- Holds the top plate of a test-tube rack above its middle plate.
- Axis upright; heights count from the middle plate's upper face.
- Top plate: underside at 29 mm, 3 mm thick, with a 4.5 mm hole for an M4 × 10 screw from above.
- Middle plate: 3 mm thick, 4.5 mm hole. Beneath it stands a post with an M4 thread 9 mm deep.
- The plates' long edge is 4 mm from the axis. The nearest 14 mm tubes are centred 13.5 mm away.
- Load: the rack, about 6 kg when full, is lifted by its top plate, so up to 30 N of pull each.
- Wet with dilute acid at times.
- 240 a year.

The spacer must clamp the middle plate to the post below and still accept a screw above. A turned piece with a stud at one end and a thread at the other does both, and the rack screws together in layers without long tie rods.

I use 303 stainless, which turns quickly and tolerates splashes that are wiped off. The body is 8 mm in diameter: flush with the plate's edge and 2.5 mm from the nearest tubes. Its 29 mm length sets the gap.

The M4 stud is 11 mm long. After the 3 mm plate, 8 mm enter the post's 9 mm thread, so the shoulder seats first. A 2.9 mm relief under the shoulder lets it sit flat; 30 N over its 6.6 mm² is below 5 MPa. The upper thread is 9 mm deep, and the screw uses 7.

The model, in CadQuery:

```python
"""Rack spacer."""

import cadquery as cq

PITCH = {3: 0.5, 4: 0.7, 5: 0.8, 6: 1.0, 8: 1.25, 10: 1.5}  # ISO metric coarse
RACK_PLATE_T = 3
RACK_LOW_Z = 30
RACK_SHELF_Z = 84
RACK_TOP_Z = 116
RACK_POST_D = 8
RACK_POST_LS = (RACK_SHELF_Z - RACK_LOW_Z - RACK_PLATE_T, RACK_TOP_Z - RACK_SHELF_Z - RACK_PLATE_T)


def tapped(work, d, depth):
    """Blind tapped hole; the core is drilled three pitches deeper than the thread."""
    return work.cboreHole(d - PITCH[d], d, depth, depth + 3 * PITCH[d])


def rack_post(high):
    post = (
        cq.Workplane("XZ")
        .polyline([(0, -11), (1.5, -11), (2, -10.5), (2, -1.5), (1.45, -1.5), (1.45, 0), (RACK_POST_D / 2, 0), (RACK_POST_D / 2, high), (0, high)])
        .close()
        .revolve(360, (0, 0), (0, 1))
    )
    return tapped(post.faces(">Z").workplane(origin=(0, 0, high)), 4, 9)


def make_rack_spacer():
    return rack_post(RACK_POST_LS[1])


result = make_rack_spacer()
```
